One servo feeds all three axes of the milling machine; a sliding pinion picks the axis. This fork moves the pinion 30 mm either way from the middle.

From the guide rod's axis, seen from the front:
- Pinion axis: 134 left, 28 up. Its groove is 12 wide round a 36 mm neck; its 44 teeth, module 2, begin right behind. It turns at 221 rpm.
- Rod: 15.95 thick, notched for an M8 x 16 ball plunger on the fork. Its stops are 84 apart.
- Crank pin: 10 thick, on the right, 10 below to 3 above the rod, up to 300 N. Its end is 15 from the axis, the crank 29.
- An acetal oil wheel (18 teeth, 14 bore, 11.8 wide) must ride along in mesh, straight below the pinion, dipping in the bath.
- A 126 mm wheel turns 46 left, 85 up.

200 a year.

The fork has two thicknesses. The jaw plate is 11.8 mm, which leaves 0.2 mm of play in the pinion's groove. The hub on the rod is 24 mm, and between stops 84 mm apart that gives the 60 mm of travel.

The jaws are 36.2 mm apart and reach 10 mm past the pinion's axis. Below them the plate runs on to carry a stub for the oil wheel, 34 mm under the rod, where 44 and 18 teeth mesh at 62 mm. The stub stands on the rear face, level with the pinion's teeth, so the wheel wets them in all three places. It is 13.85 mm thick and 12 mm long, and is threaded M8 for a screw that keeps the wheel on.

The arm passes 8 mm under the large wheel. A 10.1 mm slot in the hub takes the crank pin, and a threaded hole on top the ball plunger.

Pinion, rod and oil wheel all rub on the fork, so it is bronze, milled from a block on both sides.

The model, in build123d:

```python
"""Feed fork. It slides on the rod at the origin."""

import math
from build123d import *

UP = (0, 0, 1)
FRONT = (0, -1, 0)
BACK = (0, 1, 0)
RIGHT = (1, 0, 0)
LEFT = (-1, 0, 0)
CUT = Mode.SUBTRACT
HERE = Location()


def on(x, y, z, way=UP, spin=0):
    """A seat: its z points along way, and on upright faces its y points up."""
    across = {RIGHT: BACK, LEFT: FRONT, BACK: LEFT}.get(way, RIGHT)
    return Plane((x, y, z), across, way).location * Rot(0, 0, spin)


def up(z, flip=False):
    """A step along a seat's axis; flip turns the piece over."""
    return Pos(0, 0, z) * Rot(180 * flip, 0, 0)


KNEE_FRONT = -760
FEED_WIDE = 14
SELECTOR_TEETH = 44
OIL_PINION_TEETH = 18
OIL_PINION_BORE = 14
SELECTOR_Z = 813
SELECTOR_AXIS = on(0, KNEE_FRONT, SELECTOR_Z, FRONT)
SELECT_DEPTH = -87
FEED_ROD = on(134, KNEE_FRONT, 785, FRONT)
FEED_LEVER_Y = KNEE_FRONT - SELECT_DEPTH - FEED_WIDE - 6
FEED_FORK = FEED_ROD * up(KNEE_FRONT - FEED_LEVER_Y)
OIL_PINION_SEAT = on(0, FEED_LEVER_Y + 5.9, SELECTOR_Z - SELECTOR_TEETH - OIL_PINION_TEETH, BACK)  # on the fork's rear face


def outline(points):
    """A sketch through the corners (u, v) or (u, v, radius)."""
    corners, path = [Vector(p[0], p[1]) for p in points], []
    for k, (point, here) in enumerate(zip(points, corners)):
        if len(point) < 3:
            path.append((here,))
            continue
        before, after = (corners[k - 1] - here).normalized(), (corners[(k + 1) % len(corners)] - here).normalized()
        half = math.acos(before.dot(after)) / 2
        leg = point[2] / math.tan(half)
        path.append((here + before * leg, here + (before + after).normalized() * (point[2] / math.sin(half) - point[2]), here + after * leg))
    return joined(path)


def joined(path):
    """A face bounded by corners and three-point arcs, with straight lines between them."""
    edges = []
    for this, following in zip(path, path[1:] + path[:1]):
        if len(this) == 3:
            edges.append(Edge.make_three_point_arc(*this))
        if (Vector(this[-1]) - Vector(following[0])).length > 1e-5:
            edges.append(Edge.make_line(this[-1], following[0]))
    return Face(Wire(edges))


def span(size):
    return size if isinstance(size, tuple) else (-size, size)


def across(axis, at):
    return {"X": Plane.YZ.offset(at), "Y": Plane.XZ.offset(-at), "Z": Plane.XY.offset(at)}[axis].location


def prism(axis, points, length, mode=Mode.ADD, seat=HERE):
    """An outline extruded along X (y, z), Y (x, z) or Z (x, y). length: (from, to), or a half length."""
    start, end = sorted(span(length))
    place = seat * across(axis, end if axis == "Y" else start)
    extrude(outline(points).moved(place), end - start, dir=Plane(place).z_dir, mode=mode)


def oblong(u, v, r=0):
    (u0, u1), (v0, v1) = span(u), span(v)
    return [(a, b, r) if r else (a, b) for a, b in ((u0, v0), (u1, v0), (u1, v1), (u0, v1))]


def block(x, y, z, r=0, axis="Z", mode=Mode.ADD, seat=HERE):
    """A box between limits, its edges along the axis rounded by r."""
    u, v, length = {"X": (y, z, x), "Y": (x, z, y), "Z": (x, y, z)}[axis]
    prism(axis, oblong(u, v, r), length, mode, seat)


def pattern(solid, seats, mode):
    add([solid.moved(seat) for seat in (seats if isinstance(seats, list) else [seats])], mode=mode)


def rod(d, z0, z1, seats=HERE, mode=Mode.ADD):
    pattern(Solid.make_cylinder(d / 2, z1 - z0, Plane.XY.offset(z0)), seats, mode)


def bore(d, z0, z1, seats=HERE):
    rod(d, z0, z1, seats, CUT)


jaws = FEED_ROD.inverse() * SELECTOR_AXIS
with BuildPart() as fork:
    prism("Z", [(0, -24), (0, 18), (-20, 18, 10), (-32, 14, 10), (-95, 14, 10), (-112, 55, 10), (-144, 55), (-144, -46, 10), (-122, -46, 10), (-105, -18, 10), (-36, -18, 10), (-20, -24, 10)], 5.9)
    block((-18, 26), (-24, 18), 12, 3)
    block((-50, 18.1), 18.1, 6, 18.1, mode=CUT, seat=jaws)
    block((14, 26), (-24, 18), 5.05, mode=CUT)
    bore(16, -12, 12)
    bore(8, 0, 19, on(0, 0, 0, BACK))
    rod(OIL_PINION_BORE - 0.15, 0, 12, FEED_FORK.inverse() * OIL_PINION_SEAT)
    bore(8, -12, 12, FEED_FORK.inverse() * OIL_PINION_SEAT)

result = fork.part
```
